- Closes the rear of a small air cylinder and takes its hose fitting.
- Datum: the tube's rear end. The tube is 20.64 mm outside and 19.05 mm inside; its last 1.5 mm is rolled inward by 0.5 mm to hold the cap.
- A 17 × 1 mm O-ring must seal inside the tube.
- A urethane washer, 15.9 mm across and 2.4 mm thick, is bonded to the inner face. It may project no more than 8.2 mm into the tube.
- Fitting: 1/8 NPT to ASME B1.20.1, on the axis, pointing rearward. Tightening it must not twist the rolled joint.
- Two collars flank the cap, with at least 38 mm free between them.
- 8.3 bar inside, pushing the cap off with 236 N.
- Quantity: 1,200 a year.

A fitting tightened into the cap would turn it in the tube, so the cap needs its own spanner grip. Two flats 15.9 mm apart and 6 mm long take a 5/8 in spanner. At the port's mouth they still leave 2.9 mm outside the thread.

The rest is round: 6061-T6 bar, turned, with the pipe thread cut on the lathe. The body matches the tube's 20.64 mm and is 8.7 mm long. The port is 8.5 mm deep, so it ends before the spigot begins and leaves the rolling groove well backed. A 4.5 mm hole carries the air on.

The 7 mm spigot has the groove for the rolled edge, then an O-ring groove 17.45 mm across, which squeezes the 1 mm cord by 20%. A recess 1.2 mm deep centres the washer, whose face then lies 8.2 mm inside the tube.

The part in FreeCAD (millimetres):

```python
"""Rear cap. Origin: the port's face; z runs into the cylinder."""

import FreeCAD as App
import Part
from FreeCAD import Vector

INCH = 25.4
BORE = 3 / 4 * INCH
EDGE = 0.3  # broken edges
LEAD = 0.5  # lead-in chamfers
NPT_TAPER = 1 / 16
NPT_PITCH_D, NPT_HEIGHT = 0.3736 * INCH, 0.026 * INCH  # E1; the standard allows a height of 0.025 to 0.0296 in
NPT_MAJOR, NPT_MINOR = NPT_PITCH_D + NPT_HEIGHT, NPT_PITCH_D - NPT_HEIGHT
PORT_THREAD_L = 7
REAR_PORT_DEPTH = 8.5
TUBE_D = 13 / 16 * INCH
ROLL_DEPTH, ROLL_FLAT, ROLL_L = 0.5, 1.5, 2.5
SPIGOT_D, SPIGOT_L = BORE - 0.04, 7
ORING_GROOVE_D, ORING_GROOVE_W, ORING_AT = 17.45, 1.5, 4  # squeezes the cord by 20%
RECESS_D, RECESS_DEPTH = 16, 1.2  # seat of the piston bumper
CAP_D, CAP_L, CAP_FLATS, CAP_FLAT_L = TUBE_D, 8.7, 5 / 8 * INCH, 6
CAP_FACE_D, CAP_CHAMFER_L = 18.8, 1.6
CAP_RING_D, CAP_RING_RAMP = CAP_D - 2 * EDGE, 1  # a fine ring, which bevels the shoulders of the flats
CAP_PASSAGE_D = 4.5


def half_section(*corners):
    """The face of a turned outline through (diameter, z) corners, to be revolved about Z."""
    points = [Vector(d / 2, 0, z) for d, z in corners]
    return Part.Face(Part.makePolygon(points + points[:1]))


def spigot_outline(z, way):
    """Corners of a cylinder end's spigot, from its flange at z to the recess in its face."""
    rolled = BORE - 2 * ROLL_DEPTH
    steps = [(rolled, 0), (rolled, ROLL_FLAT), (SPIGOT_D, ROLL_L), (SPIGOT_D, ORING_AT), (ORING_GROOVE_D, ORING_AT),
             (ORING_GROOVE_D, ORING_AT + ORING_GROOVE_W), (SPIGOT_D, ORING_AT + ORING_GROOVE_W),
             (SPIGOT_D, SPIGOT_L - LEAD), (SPIGOT_D - 2 * LEAD, SPIGOT_L), (RECESS_D + 2 * EDGE, SPIGOT_L),
             (RECESS_D, SPIGOT_L - EDGE), (RECESS_D, SPIGOT_L - RECESS_DEPTH), (0, SPIGOT_L - RECESS_DEPTH)]
    return [(d, z + way * along) for d, along in steps]


def tapered(d, depth):
    """What a diameter of the pipe thread, d at the mouth, has come to at that depth."""
    return d - NPT_TAPER * depth


def port_section(depth):
    """A 1/8 NPT port from its mouth at z = 0 upward: the thread at its major diameter, then the plain run-out."""
    return half_section((0, 0), (NPT_MAJOR, 0), (tapered(NPT_MAJOR, PORT_THREAD_L), PORT_THREAD_L),
                        (tapered(NPT_MINOR, PORT_THREAD_L), PORT_THREAD_L), (tapered(NPT_MINOR, depth), depth), (0, depth))


outline = half_section((0, 0), (CAP_FACE_D, 0), (CAP_D, CAP_CHAMFER_L), (CAP_D, CAP_FLAT_L - CAP_RING_RAMP),
                       (CAP_RING_D, CAP_FLAT_L), (CAP_D, CAP_FLAT_L + EDGE), (CAP_D, CAP_L - EDGE),
                       (CAP_D - 2 * EDGE, CAP_L), *spigot_outline(CAP_L, 1))
cap = outline.revolve(Vector(0, 0, 0), Vector(0, 0, 1), 360)

# Rear port, 1/8 NPT
cap = cap.cut(Part.makeCylinder(CAP_PASSAGE_D / 2, CAP_L + SPIGOT_L))
cap = cap.cut(port_section(REAR_PORT_DEPTH).revolve(Vector(0, 0, 0), Vector(0, 0, 1), 360))

# Flats for a 5/8 in spanner
for x in (CAP_FLATS / 2, -CAP_FLATS / 2 - CAP_D):
    cap = cap.cut(Part.makeBox(CAP_D, 2 * CAP_D, CAP_FLAT_L, Vector(x, -CAP_D, 0)))

result = cap
Part.show(result)
```
